A small camera and the servo that tilts it ride together on this piece, inside a fork whose inner faces are at x ±20; x runs along the tilt axis, y rearward and z up, with the camera level. The camera stands in front on M2 spacers at x ±12, z -7 and 17, and its lead comes out backward around z 12; the servo's output points to -x on the axis, with a collar of 11.4 that reaches x -17.8 beside a 5.4 wide hump that runs forward to y -9.1, and M2 spacers on its ears end at x -15.5, y 8.75 and -19.25. On the other side a fixed steel sleeve of 4.5 mm spans x 15 to 20 as the second bearing; the head swings from 30 degrees down to 100 up over a floor 23 below the axis that reaches 13 forward, the servo stalls at 0.15 N m, and 4,000 are made a year.

Camera plate and two bearings at right angles to it make a U, folded from 1.5 mm 5052 sheet and 34 wide. That puts the right cheek's inner face at x -15.5, where the servo's spacers end, and the left cheek on the sleeve.

The right cheek has an opening for collar and hump, and two 2.2 mm holes for the ear screws, which carry 0.15 / 0.028 = 5.4 N each at stall. The left cheek runs on the sleeve with a 4.7 mm hole. Sheet is a thin bearing, but the head is light and turns slowly and seldom.

The front plate stands 27 ahead of the axis, clear of the servo's ears, and reaches up to z 21.3 to take the upper camera screws. A 15 x 7 slot passes the lead. The bracket's lower edge stays at z -11.2, so that 30 degrees down still leaves 2.2 to the fork's floor. The camera's holes lie near the bends, and folding may pull them out of round; that is to be tested.

CAD program (CadQuery, mm):

```python
"""Tilt bracket. U that carries the camera and the tilt servo. The tilt axis is x."""

import cadquery as cq

T = 1.5
BEND_R = 1.5  # the least that 5052 bears
BEND_OUT = BEND_R + T
CLEAR = {1.6: 1.8, 2: 2.2, 2.5: 2.7, 3: 3.4, 4: 4.3}  # clearance holes by thread
SERVO_L = 22.5
SERVO_AXIS = 6
SERVO_HOLE_PITCH = 28
SERVO_COLLAR_D = 11.4
SERVO_HUMP_D = 5.4
SERVO_HUMP_X = 6.4
SERVO_MID = SERVO_AXIS - SERVO_L / 2
SERVO_HOLES = (SERVO_MID + SERVO_HOLE_PITCH / 2, SERVO_MID - SERVO_HOLE_PITCH / 2)
BRACKET_W, BRACKET_FRONT, BRACKET_REAR, BRACKET_TOP, CHEEK_H = 34, 27, 11.5, 21.3, 11.2
CHEEK_CORNER, CHEEK_WAIST_Y = 3.5, -15.5
CAMERA_UP = 5
CAMERA_HOLES = 24
CAMERA_SOCKET_UP = 7
PIVOT_HOLE = 4.7


def block(width, front, radius):
    """A block from the front to the bracket's rear, its two front uprights rounded."""
    return (
        cq.Workplane(origin=(0, -front, 0))
        .box(width, front + BRACKET_REAR, 2 * BRACKET_TOP, centered=(True, False, True))
        .edges("|Z and <Y")
        .fillet(radius)
    )


half, knee = BRACKET_W / 2, -BRACKET_FRONT + BEND_OUT + 0.8

# side outline of the cheeks and the front
profile = (
    cq.Workplane("YZ", origin=(-half - 1, 0, 0))
    .polyline([
        (-BRACKET_FRONT - 1, -CHEEK_H),
        (BRACKET_REAR - CHEEK_CORNER, -CHEEK_H),
        (BRACKET_REAR, CHEEK_CORNER - CHEEK_H),
        (BRACKET_REAR, CHEEK_H - CHEEK_CORNER),
        (BRACKET_REAR - CHEEK_CORNER, CHEEK_H),
        (CHEEK_WAIST_Y, CHEEK_H),
        (knee + 0.6, BRACKET_TOP),
        (-BRACKET_FRONT - 1, BRACKET_TOP),
    ])
    .close()
    .extrude(BRACKET_W + 2)
    .edges("|X and (not <Y)")
    .filter(lambda e: abs(e.Center().y - CHEEK_WAIST_Y) > 1)
    .fillet(1)
    .edges(cq.selectors.NearestToPointSelector((0, CHEEK_WAIST_Y, CHEEK_H)))
    .fillet(1.5)
)

bracket = (
    block(BRACKET_W, BRACKET_FRONT, BEND_OUT)
    .cut(block(BRACKET_W - 2 * T, BRACKET_FRONT - T, BEND_R))
    .intersect(profile)
)

bracket = (
    bracket.copyWorkplane(cq.Workplane("XZ", origin=(0, -BRACKET_FRONT, CAMERA_UP)))
    .rarray(CAMERA_HOLES, CAMERA_HOLES, 2, 2)
    .circle(CLEAR[2] / 2)
    .pushPoints([(0, CAMERA_SOCKET_UP)])
    .slot2D(15, 7)  # for the camera's lead
    .cutBlind(-T)
)

# the servo's collar and ear screws
bracket = (
    bracket.copyWorkplane(cq.Workplane("YZ", origin=(-half, 0, 0)))
    .circle(SERVO_COLLAR_D / 2 + 0.25)
    .pushPoints([(y, 0) for y in SERVO_HOLES])
    .circle(CLEAR[2] / 2)
    .cutBlind(T)
    .pushPoints([(-SERVO_HUMP_X / 2, 0)])
    .slot2D(SERVO_HUMP_X + SERVO_HUMP_D + 0.6, SERVO_HUMP_D + 0.6)
    .cutBlind(T)
)

bracket = (
    bracket.copyWorkplane(cq.Workplane("YZ", origin=(half, 0, 0)))
    .circle(PIVOT_HOLE / 2)  # runs on the pivot sleeve
    .cutBlind(-T)
)

result = bracket
```
